- Closes the starboard end of an aircraft's wing.
- Datum: leading edge on the flat underside, at the glued seam with the next panel; x aft, y outboard, z up.
- At the seam the section is Clark Y with a 241 mm chord. The next panel tapers by 6.6 mm per 100 mm of span, with a straight leading edge.
- Its 18 mm spar stands 55 mm out of the seam at x 97, z 15.5. A 5 mm peg stands out 6 mm at x 152, z 10.
- The aileron reaches y 213.5 at its hinge, and needs a gap of 2.5 mm at its end, as its bay shortens in the cold. Its hinge line is 30 mm ahead of the trailing edge.
- The tip may reach y 400 at most.
- Lift at 4 g: 33 N, of which 27 N lies beyond the spar's end.
- Sixty a year. It may touch grass on landing; rain, −10 to +40 °C.

Beyond the spar's end the shell must carry itself. There, 27 N at about 0.145 m gives 3.9 N m. Over a mean depth of 21 mm that is 186 N in each skin, and in some 200 × 0.8 mm of nylon about 1.2 MPa. That is far below nylon's strength, so I do without a longer spar. The skin has no stringers here; whether it buckles at 4 g is to be tested.

The piece is sintered, because its outline curves two ways and it needs ribs inside. Its total span is 368 mm. The taper carries on for 275 mm; then chord and thickness shrink in a curve to an 80 mm end. The outermost part is solid, which suits a tip that may touch the ground.

Four ribs stand 45, 125, 205 and 285 mm from the seam, and the first has a collar round the spar's end. The seam's own rib has windows, by which the powder leaves. The spar's bore is 18.3 mm, and the peg's hole has 0.2 mm of play.

The part in CadQuery (millimetres):

```python
"""Wing tip right. Here y runs from the bend in the wing, so the seam, the brief's y 0, lies at y 585."""

import math
import cadquery as cq

PLAY = 0.2
FOIL = [(96, 1.35, 0), (90, 2.85, 0), (80, 5.25, 0), (70, 7.35, 0), (60, 9.15, 0), (50, 10.5, 0), (40, 11.4, 0), (30, 11.7, 0), (20, 11.35, 0),
        (15, 10.7, 0.12), (10, 9.6, 0.42), (5, 7.9, 0.93), (2.5, 6.5, 1.47), (1.25, 5.55, 1.93)]
FOIL_NOSE, FOIL_FLAT, EDGE = 3.5, 20, 1
CHORD = 280
TAPER = 0.066
TIP_SEAM = 585  # the panels are bonded from lengths that fit the sintering chamber
TIP = [(860, 0, 222, 1), (893, 1, 212, 0.93), (921, 3, 190, 0.8), (941, 6, 152, 0.62), (953, 14, 80, 0.55)]  # station, leading edge, chord, share of the thickness
SKIN, RIB = 0.8, 1
TIP_RIBS = (630, 710, 790, 870)
SPAR_X = 97
SPAR_Z = 15.5
JOINER = (18, 1.2)
JOINER_OUT = 640
LOCK_X = 80
PEG = (0.63, 10, 5, 6)  # clocks each bonded seam: share of the chord, height, diameter, length
AILERON_SPAN = (114, 801)
AILERON_CHORD = 30
HINGE_GAP = 0.5
HORN_STATION = 325


def chord_at(station):
    return CHORD - TAPER * station


AILERON_BAY = [(s - HORN_STATION) * math.hypot(1, TAPER) for s in AILERON_SPAN]


def barrel(d, y0, y1, x, z):
    """A boss or pin along the span."""
    return cq.Workplane("XZ", origin=(x, y0, z)).circle(d / 2).extrude(y0 - y1)


def eased(rows, count):
    """Rows at even steps, on curves that pass through the given ones and never overshoot them."""
    steps = [math.hypot(b[0] - a[0], max(abs(v - u) for u, v in zip(a[1:], b[1:]))) for a, b in zip(rows, rows[1:])]
    rates = [[(v - u) / h for u, v in zip(a, b)] for a, b, h in zip(rows, rows[1:], steps)]
    slopes = [rates[0], *([2 * p * q / (p + q) if p * q > 0 else 0 for p, q in zip(a, b)] for a, b in zip(rates, rates[1:])), rates[-1]]
    out = []
    for i in range(count):
        s, k = i * sum(steps) / (count - 1), 0
        while k < len(steps) - 1 and s > steps[k]:
            s, k = s - steps[k], k + 1
        t, h = s / steps[k], steps[k]
        out.append([(1 + 2 * t) * (1 - t) ** 2 * a + t * (1 - t) ** 2 * h * p + t * t * (3 - 2 * t) * b + t * t * (t - 1) * h * q for a, b, p, q in zip(rows[k], rows[k + 1], slopes[k], slopes[k + 1])])
    return out


def curve_inside(points, marks, wall):
    """The points of an outline that runs anticlockwise in x and y, moved in by wall."""
    if not wall:
        return points
    curve = cq.Edge.makeSpline(points, parameters=marks)
    tangents = [curve.tangentAt(m, mode="parameter") for m in marks]
    return [p + cq.Vector(-t.y, t.x, 0) * wall for p, t in zip(points, tangents)]


def wing_section(y, nose, chord, share=1, wall=0):
    """The aerofoil across the span at y."""
    rows = [(x, top) for x, top, _ in FOIL] + [(0, FOIL_NOSE)] + [(x, low) for x, _, low in FOIL[::-1] if x <= FOIL_FLAT]
    points = [cq.Vector(nose + chord, EDGE, 0)] + [cq.Vector(nose + chord * x / 100, max(chord * share * z / 100, EDGE + 1.2 + (100 - x) / 10 if k < len(FOIL) and x > 80 else 0), 0) for k, (x, z) in enumerate(rows)]
    marks = [0] + [10 + math.sqrt(x) * (-1 if k < len(FOIL) else 1) for k, (x, _) in enumerate(rows)]
    points, first = curve_inside(points, marks, wall), int(wall > 0)
    points = [cq.Vector(p.x, y, p.y) for p in points[first:-1]] + [cq.Vector(points[-1].x, y, wall)]
    heel = cq.Vector(points[0].x, y, wall)
    return cq.Wire.assembleEdges([
        cq.Edge.makeSpline(points, parameters=marks[first:]),
        cq.Edge.makeLine(points[-1], heel),
        cq.Edge.makeLine(heel, points[0]),
    ])


def rib(y0, y1, chord, spar=0):
    """A lightened rib, with a collar round the spar"""
    body = cq.Workplane("XY").box(CHORD + 10, y1 - y0, 50, centered=False).translate((-5, y0, -5))
    for x0, x1, z, high in [(0.07 * chord, LOCK_X - 10, 0.056 * chord, 0.055 * chord), (SPAR_X + 18, 0.61 * chord, 0.046 * chord, 0.058 * chord), (0.65 * chord, 0.8 * chord, 0.028 * chord, 0.028 * chord)]:
        window = cq.Workplane("XZ", origin=((x0 + x1) / 2, y0 - 1, z)).slot2D(x1 - x0, high).extrude(y0 - y1 - 2)
        body = body.cut(window)
    if spar:
        body = body.union(barrel(spar + 2.2, y0 - 4, y1 + 4, SPAR_X, SPAR_Z))
    return body


def aileron_bay(grown=0):
    """The room for the aileron, with y along its hinge."""
    y0, y1 = AILERON_BAY[0] - grown, AILERON_BAY[1] + grown
    return (
        cq.Workplane("XY")
        .box(60 + HINGE_GAP + grown, y1 - y0, 60, centered=(False, False, True))
        .translate((-HINGE_GAP - grown, y0, 0))
        .rotate((0, 0, 0), (0, 0, 1), math.degrees(math.atan(TAPER)))
        .translate((chord_at(HORN_STATION) - AILERON_CHORD, HORN_STATION, 0))
    )


def make_wing_tip_right():
    rows = eased([(y, 0, chord_at(y), 1) for y in (TIP_SEAM, 700, 810)] + TIP, 18)
    peg_x = PEG[0] * chord_at(TIP_SEAM)

    inside = rib(TIP_SEAM - 3, TIP_SEAM + RIB, chord_at(TIP_SEAM), JOINER[0])
    for y in TIP_RIBS:
        inside = inside.union(rib(y, y + RIB, chord_at(y), JOINER[0] if y < JOINER_OUT else 0))
    inside = inside.union(barrel(PEG[2] + 4, TIP_SEAM - 1, TIP_SEAM + PEG[3], peg_x, PEG[1]))
    inside = inside.union(aileron_bay(SKIN))

    outer = cq.Solid.makeLoft([wing_section(*row) for row in rows])
    hollow = cq.Solid.makeLoft([wing_section(*row, SKIN) for row in [(TIP_SEAM - 1, *rows[0][1:]), *rows[1:-3]]])
    return (
        cq.Workplane(obj=outer)
        .cut(cq.Workplane(obj=hollow).cut(inside))
        .cut(barrel(JOINER[0] + 0.3, TIP_SEAM - 1, JOINER_OUT + 3, SPAR_X, SPAR_Z))
        .cut(barrel(PEG[2] + PLAY, TIP_SEAM - 1, TIP_SEAM + PEG[3] + 1, peg_x, PEG[1]))
        .cut(aileron_bay())
    )


result = make_wing_tip_right()
```
